- The chamber side of a foam-filled refrigerator door needs a lining that also holds the door seal.
- Datum: centre of the seal's rectangle, whose centre lines measure 554 × 670 mm.
- The seal's barbed foot is 5.9 mm deep and 8.4 mm wide when free. It is pressed in by hand, all round. The seal's lips rest on the lining up to 11 mm either side of the centre line.
- The lining bonds to the foam, to steel edges 286 to 296 mm left and right of the datum, and to plastic caps that begin 344 mm above and below it.
- Room: up to 296 mm to each side, 349.5 mm below and 360 mm above.
- Chamber at +4 to +15 °C; condensation; wiping with water, detergent or 70% ethanol.
- 12,000 a year.

Lining and seal groove can be one piece if the groove is formed in the sheet. HIPS is vacuum-formed to a wall of 1.5 mm and trimmed to 589 × 697 mm, which laps the steel edges by 8.5 mm and both caps by 4 to 5 mm.

- **Groove.** It is 7 mm wide, so the 8.4 mm barb is squeezed by 0.7 mm on each side. At 6.5 mm deep it leaves 0.6 mm under the foot. Its walls have no neck, because a neck would lock the sheet on a one-piece tool; the barb's grip alone holds the seal.
- **Mouth.** The edges are rounded to about 2 mm, which leads the barb in. The sheet is flat again 5.6 mm from the centre line, well inside the lips.
- **Middle.** A dish, 470 × 521 mm and up to about 6 mm deep, carries shallow waves at 67 mm pitch. They stiffen the thin sheet across the door. Its sides slope gently, so the sheet is hardly stretched there.

CAD program (CadQuery, mm):

```python
"""Door panel. Z points up and Y toward the chamber. The seal's centre, the datum, is at x = 0, z = 404; the face that the seal's lips rest on is at y = -15.5."""

import cadquery as cq

HALF = 298.5
DOOR_HALF = 296
DOOR_FRONT = -60
DOOR_REAR = -17
DOOR_BOTTOM = 52
CAP_Z = 748
PANEL_T, GROOVE_W, GROOVE_DEPTH = 1.5, 7, 6.5
PANEL_Y = DOOR_REAR + PANEL_T
GASKET_X = 277
GASKET_ZS = (69, 739)
GASKET_LENGTHS = (2 * GASKET_X, GASKET_ZS[1] - GASKET_ZS[0])
DISH_HALF, DISH_ZS, DISH_DEPTH, WAVE_Z, WAVE_PITCH, WAVES = 235, (141, 662), 6, 200, 67, 6


def panel_form(g):
    """What lies on the chamber's side of the door panel, grown by g: a waved dish, and the gasket's groove, which has no neck"""
    y, middle, (w, h) = PANEL_Y - g, sum(GASKET_ZS) / 2, GASKET_LENGTHS
    waves = [(y - DISH_DEPTH + 2.5 * (k % 2), WAVE_Z + k * WAVE_PITCH / 2) for k in range(2 * WAVES + 1)]
    outline = [(y, DISH_ZS[0]), (y, DISH_ZS[1]), *reversed(waves), (y, DISH_ZS[0])]
    profile = cq.Sketch().polygon(outline).vertices("not >X").fillet(60)
    ends = (
        cq.Workplane("XY", origin=(0, 0, DISH_ZS[0]))
        .polyline([
            (DISH_HALF - 50, y - DISH_DEPTH - 0.5),
            (DISH_HALF, y),
            (-DISH_HALF, y),
            (50 - DISH_HALF, y - DISH_DEPTH - 0.5),
        ])
        .close()
        .extrude(DISH_ZS[1] - DISH_ZS[0])
    )
    dish = (
        cq.Workplane("YZ", origin=(-DISH_HALF, 0, 0))
        .placeSketch(profile)
        .extrude(2 * DISH_HALF)
        .intersect(ends)
    )

    plane = cq.Workplane("XZ", origin=(0, y, middle))
    inside = (
        plane.rect(w - GROOVE_W - 2 * g, h - GROOVE_W - 2 * g)
        .extrude(GROOVE_DEPTH)
        .edges("|Y")
        .fillet(4 - g)
    )
    groove = (
        plane.rect(w + GROOVE_W + 2 * g, h + GROOVE_W + 2 * g)
        .extrude(GROOVE_DEPTH)
        .edges("|Y")
        .fillet(1.8 + g)
        .cut(inside)
        .faces("<Y")
        .edges()
        .fillet(1.5 + g)
    )
    slab = plane.rect(620, 728).extrude(y + 5)
    return (
        groove.union(slab)
        .edges(cq.selectors.BoxSelector((-HALF, y - 0.1, DOOR_BOTTOM), (HALF, y + 0.1, CAP_Z)))
        .fillet(2.1 - 0.5 * g)
        .union(dish)
    )


door = (
    cq.Workplane("XZ", origin=(0, 0, (DOOR_BOTTOM + 3 + CAP_Z + 4) / 2))
    .rect(2 * (DOOR_HALF - 1.5), CAP_Z + 4 - (DOOR_BOTTOM + 3))
    .extrude(-DOOR_FRONT)
)

result = panel_form(PANEL_T).cut(panel_form(0)).intersect(door)
```
